The housing around a laser cutter's vertical axis needs a hinged front, so that the head can be reached. The operator should also be able to look in with it shut.

Heights are from the beam's underside, depths forward from its rail seat. The housing is 234 mm wide. Its roof is at height 615, has front corners of 20 mm radius and ends at depth 320. The walls end at height 50 below, and at depth 253 on the left and 285 on the right. Two hinges sit outside on the left, with M4 screws at depth 266, heights 135, 165, 505 and 535. A magnet inside on the right pulls on the front at height 150.

A 3 mm acrylic pane is bonded behind the front and carries a light strip, 26 x 200 mm, upright, its top at height 453 and its centre 42 mm right of the middle. We make 200 machines a year.

Steel suits the magnet, so the door is 2 mm DC01, laser cut, with its two upright edges rolled. An inside radius of 18 mm gives 20 mm outside, the same as the roof's corners. The sides run back to depth 255 on the left and 286 on the right, which leaves joints of 2 and 1 mm. At 564 mm high it clears the roof by 1 mm, and it weighs under 3 kg.

The view is a T-shaped opening. A band 190 x 30 mm crosses the front and stops 2 mm before the rounded corners. Below it, a 28 mm wide window frames the light strip with 1 mm to spare each side. From there a 14 mm slot runs down and leaves an 8 mm bridge at the bottom edge, which ties the two lower halves of the front together.

Four 5.5 mm holes take self-clinching M4 nuts for the hinges.

CAD program (OpenSCAD, mm):

```openscad
// Door.

$fn = 96;
eps = 0.01;

function pair(half, middle = 0) = [middle - half, middle + half];

SKIN = 2;
PRESS_NUT_M4 = 5.5;
CARRIAGE_HALF = 115;
HOUSING_Y = [-320, 405];
HOUSING_Z = [50, 615];
DOOR_R = 20;
DOOR_SEAM = [-254, -286];  // left, right
BAND_Z = [453, 483];
SIGHT_X = 42;
SIGHT_W = 14;
DOOR_LIGHT = [26, 200];
HINGE_Z = [150, 520];
HINGE_HOLES = [12, 15];

HOUSING_X = CARRIAGE_HALF + SKIN;
DOOR_LIGHT_Z = [BAND_Z[0] - DOOR_LIGHT[1], BAND_Z[0]];

front = HOUSING_Y[0];
flat = HOUSING_X - DOOR_R - 2;

// A box between two values on each axis.
module slab(xs, ys, zs) {
    translate([xs[0], ys[0], zs[0]])
        cube([xs[1] - xs[0], ys[1] - ys[0], zs[1] - zs[0]]);
}

// The area within the door's skin, with rounded front corners.
module tray(inset, back) {
    half = HOUSING_X - inset;
    hull() {
        for (side = [-1, 1])
            translate([side * (HOUSING_X - DOOR_R), front + DOOR_R])
                circle(DOOR_R - inset);
        translate([-half, front + DOOR_R])
            square([2 * half, back - front - DOOR_R]);
    }
}

// The section of the folded sheet; its right flange is shorter.
module folded() {
    back = DOOR_SEAM[0] - 1;
    difference() {
        tray(0, back);
        tray(SKIN, back + eps);
        translate([0, DOOR_SEAM[1]])
            square([HOUSING_X + 1, back - DOOR_SEAM[1] + 1]);
    }
}

// An opening through the front skin.
module window(xs, zs) {
    slab(xs, [front - eps, front + SKIN + eps], zs);
}

module hinge_holes() {
    for (middle = HINGE_Z, z = pair(HINGE_HOLES[1], middle))
        translate([-HOUSING_X - eps, DOOR_SEAM[0] - HINGE_HOLES[0], z])
            rotate([0, 90, 0])
                cylinder(d = PRESS_NUT_M4, h = SKIN + 2 * eps);
}

// The front of the Z housing, with a T-shaped sight slot.
module door() {
    difference() {
        translate([0, 0, HOUSING_Z[0]])
            linear_extrude(HOUSING_Z[1] - 1 - HOUSING_Z[0])
                folded();
        window(pair(flat), BAND_Z);
        window(pair(DOOR_LIGHT[0] / 2 + 1, SIGHT_X), [DOOR_LIGHT_Z[0] - 1, BAND_Z[0] + eps]);
        window(pair(SIGHT_W / 2, SIGHT_X), [HOUSING_Z[0] + 8, BAND_Z[0] + eps]);
        hinge_holes();
    }
}

door();
```
